Each end of a motor's lamination stack needs a solid face on which a bearing housing can be centred, clamped and sealed.

- Stack outline: 180 mm square, corners notched to a circle of 173 mm. The plate may not stand outside it.
- Four 9 mm stack bars at (±46, ±81) mm from the axis, welded to the plate.
- Four M8 tie rods pass at (±81, ±46), each pulling 10 kN.
- The housing has a spigot of 159.95 mm, 4.5 mm high, with a bore of about 152 mm, and needs an O-ring of 2 mm cord round it.
- End turns pass through, up to 72.1 mm from the axis.
- The finished faces of the two plates lie 241 ± 0.05 mm apart over a 231 mm stack, true to the stator bore.
- Torque through the joint: 72 N m.
- 3,000 a year.

A 231 mm stack inside 241 mm leaves 5 mm for each plate. That just takes the 4.5 mm spigot, with 0.5 mm to spare at its end.

S235 welds readily to the bars and the sheets, and a laser cuts the notched outline without a die. The blank carries stock on its face and in its bore. Welding would spoil a finished fit, so the plate is faced and bored afterwards, on a mandrel in the stator bore.

The register is 160 mm. Round it runs a rebate 2.7 mm wide and 1.5 mm deep, which squeezes the 2 mm cord by a quarter. A 0.4 mm chamfer leads the spigot in. At the notches 3.8 mm of flat land remains outside the rebate.

All eight holes are 9.3 mm, which clears both bars and rods. The register lies nearly 8 mm outside the end turns, but the spigot's wall fills about half of that, which leaves just under 4 mm. Farther in, the housing's draft narrows it to a radius of about 74.9 mm at their crowns: once the housing is on, they have 2.8 mm of radial room there.

The part in build123d (millimetres):

```python
"""End plate. Its outer face, register and rebate are cut on the welded stack, true to the stator's bore."""

import math
from build123d import *

FRAME = 180
LOBE, LOBE_R = 54, 8
NOTCH_R, NOTCH_FILLET = 86.5, 1.5
TIE_X, TIE_Y = 81, 46
SPIGOT_D = 160
REBATE_W = 2.7
REBATE_DEPTH = 1.5
REBATE_LEAD = 0.4
END_PLATE_T = 5
END_PLATE_HOLE = 9.3


def corners(x, y):
    return [(x, y), (-x, y), (-x, -y), (x, -y)]


def inside_corners(sketch, radius):
    """The vertices of a sketch that lie on a circle about its middle, but for the circle's own seam."""
    return [v for v in sketch.vertices() if abs(math.hypot(v.X, v.Y) - radius) < 1e-3 and abs(v.Y) > 1e-3]


def frame_outline(plane=Plane.XY, notch_fillet=NOTCH_FILLET):
    with BuildSketch(plane, mode=Mode.PRIVATE) as sketch:
        RectangleRounded(FRAME, 2 * LOBE, LOBE_R)
        RectangleRounded(2 * LOBE, FRAME, LOBE_R)
        Circle(NOTCH_R)
        fillet(inside_corners(sketch, NOTCH_R), notch_fillet)
    return sketch.sketch


TIE_HOLES, BARS = corners(TIE_X, TIE_Y), corners(TIE_Y, TIE_X)

with BuildPart() as plate:
    extrude(frame_outline(), END_PLATE_T)
    with Locations((0, 0, END_PLATE_T)):
        CounterBoreHole(SPIGOT_D / 2, SPIGOT_D / 2 + REBATE_W, REBATE_DEPTH)
    chamfer(plate.edges().filter_by(GeomType.CIRCLE).filter_by(lambda e: abs(e.radius - SPIGOT_D / 2) < 0.01).sort_by(Axis.Z)[-1], REBATE_LEAD)
    with Locations(*TIE_HOLES, *BARS):
        Hole(END_PLATE_HOLE / 2)

result = plate.part
```
